Two gearboxes stand back to back in a robot, each with a wheel hanging outside it. Four posts between them stop the wheels' load from tilting them. Datum: one end of the post.
- The gearboxes' flat backs are 60 mm apart and must stay parallel.
- At each end an M4 screw comes through the gearbox on the post's axis and reaches 9.5 mm into the post.
- Each post is pushed or pulled with about 600 N when a loaded wheel hits a bump.
- The corner of the gearbox leaves a circle of 12 mm for the post.
- Dry, inside the hull.
- 1,200 a year.

Length is what matters here: four posts of equal length keep the two gearboxes parallel. Each is a piece of 10 mm bright 6061-T6 bar, faced to 60 mm in the lathe.

Ten millimetres fits the 12 mm corner and leaves 3 mm of wall round the M4 threads. The section there is π/4 × (10² − 4²) = 66 mm², so 600 N gives about 9 MPa. Steel would only add weight.

The threads are 11 mm deep, 1.5 more than the screws reach, so the screws clamp before they bottom. The drill goes 3 mm further for the tap, and the middle 32 mm stays solid. A 0.3 mm chamfer keeps burrs off the outer rim of the end faces. The mouth of each thread has the same chamfer, a 90° countersink 4.6 mm across, cut ahead of the tap. At a sharp mouth the tap would raise a burr that holds the gearbox off the post.

The part in FreeCAD (millimetres):

```python
"""Tie post, along Z. The origin is at the middle of its length; the ends are at Z = -30 and +30."""

import FreeCAD as App
import Part
from FreeCAD import Vector

COVER_U = 30
POST_D, POST_THREAD = 10, 11
LEAD_IN = 0.3


def drilled(at, d, start, end):
    return Part.makeCylinder(d / 2, abs(end - start), Vector(*at, start), Vector(0, 0, end - start))


post = Part.makeCylinder(POST_D / 2, 2 * COVER_U, Vector(0, 0, -COVER_U))
for s in (-1, 1):
    post = post.cut(drilled((0, 0), 4, s * COVER_U, s * (COVER_U - POST_THREAD)))  # M4
    post = post.cut(drilled((0, 0), 3.3, s * COVER_U, s * (COVER_U - POST_THREAD - 3)))
ends = [e for e in post.Edges if abs(abs(e.CenterOfMass.z) - COVER_U) < 1e-4]
post = post.makeChamfer(LEAD_IN, ends)  # the outer rims and the threads' mouths

result = post
Part.show(result)
```
